In a stacked SFP+ cage, one piece must divide the upper port from the lower one, close the front between them and latch both modules. Heights are from the board, depths from the cage mouth.

- The lower port ends at 9.2 mm and the upper one starts at 15.6 mm. Both are 14 mm wide.
- Side walls are 0.25 mm thick and shared with the next column. They have slots 3.05 × 0.3 mm at heights 9.325 and 15.475, at depths 10 and 28 on the right and 15 and 33 on the left.
- The next columns' pieces use the same walls. Their tabs come through by 0.35 mm, at depths 15 and 33 on the right and 10 and 28 on the left.
- Each module has a latch post, up to 2.6 mm square, facing the space between the ports. Its front flank rests 2.4 mm behind the mouth.
- Sockets start at 38.4 mm.

Annual need is 40,000.

One strip can do all three jobs: I fold 0.25 mm nickel silver into a U lying on its side. The two leaves are the ports' inner walls, 6.4 mm apart over their outsides, and the web closes the front. The leaves end at 37.5 mm, just before the sockets.

Each leaf has a tongue 5.5 mm wide, freed by 0.5 mm slits that run back to 15 mm. A cut at the front bend separates its tip from the web, so it can spring into the hollow between the leaves. A 2.9 mm square hole, starting 2.35 mm behind the mouth, drops over the module's post.

Tabs 3 mm wide and 0.6 mm long enter the wall slots. Notches 3.6 mm wide and 0.6 mm deep opposite make room for the neighbours' tabs. Two triangular holes in the web point to the ports.

At 40,000 a year it is stamped and folded in a die, with 0.25 mm bend radii.

CAD program (FreeCAD, mm):

```python
"""SFP separator."""

import FreeCAD as App
import Part
from FreeCAD import Vector

SLIT = 0.5
CAGE_T = 0.25
CAGE_R = 0.25
TAB_W = 3
TAB_L = 0.6
SFP_PITCH = 14.25
SFP_H = 8.95
SFP_BAND = 6.4
SFP_FLOOR_L = 37.5
SFP_TOP = 2 * (CAGE_T + SFP_H) + SFP_BAND
SFP_SIDE_TABS = {1: (10, 28), -1: (15, 33)}
LATCH_Y, LATCH_HOLE, TONGUE_W, TONGUE_YS = 2.35, 2.9, 5.5, (0.8, 15)  # a tongue catches the module's post, 45 from its rear
SFP_LEAVES = [1.5 * CAGE_T + SFP_H, 0.5 * CAGE_T + SFP_H + SFP_BAND]


def centred_box(length, width, height, centre):
    """A box around its centre."""
    return Part.makeBox(length, width, height, centre - Vector(length, width, height) / 2)


def rounded_block(y, width, height, r):
    """A block that runs back from y, with its two front edges rounded."""
    block = centred_box(width, SFP_FLOOR_L, height, Vector(0, y + SFP_FLOOR_L / 2, SFP_TOP / 2))
    front = [
        e for e in block.Edges
        if abs(e.CenterOfMass.x) < 0.01 and abs(e.CenterOfMass.y - y) < 0.01
    ]
    return block.makeFillet(r, front)


(low, high), half = SFP_LEAVES, (SFP_PITCH - CAGE_T) / 2
separator = rounded_block(0, 2 * half, high - low + CAGE_T, CAGE_R + CAGE_T).cut(
    rounded_block(CAGE_T, 2 * half, high - low - CAGE_T, CAGE_R)
)

tabs = [(side, y, z) for side, ys in SFP_SIDE_TABS.items() for y in ys for z in SFP_LEAVES]
separator = separator.multiFuse(
    [centred_box(TAB_L, TAB_W, CAGE_T, Vector(side * (half + TAB_L / 2), y, z)) for side, y, z in tabs]
).removeSplitter()
for side, y, z in tabs:  # room for the neighbour's tabs
    separator = separator.cut(centred_box(2 * TAB_L, TAB_W + 0.6, 1, Vector(-side * half, y, z)))

for z in SFP_LEAVES:
    separator = separator.cut(
        centred_box(TONGUE_W + 2 * SLIT, 2 * TONGUE_YS[0], 1.6, Vector(0, 0, z))
    )
    for x in (-(TONGUE_W + SLIT) / 2, (TONGUE_W + SLIT) / 2):
        separator = separator.cut(centred_box(SLIT, 2 * TONGUE_YS[1], 1, Vector(x, 0, z)))
    separator = separator.cut(
        centred_box(LATCH_HOLE, LATCH_HOLE, 1, Vector(0, LATCH_Y + LATCH_HOLE / 2, z))
    )

# the port arrows are open holes with no lamps behind them
for x, z, angle in [(-1.9, SFP_TOP / 2 - 0.3, 90), (1.9, SFP_TOP / 2 + 0.3, -90)]:
    tip = Vector(1.5, 0, 0)
    corners = [
        Vector(x, 0, z) + App.Rotation(Vector(0, -1, 0), angle + turn).multVec(tip)
        for turn in (0, 120, 240)
    ]
    arrow = Part.Face(Part.makePolygon(corners + corners[:1]))
    separator = separator.cut(arrow.extrude(Vector(0, CAGE_T, 0)))

result = separator.removeSplitter()
Part.show(result)
```
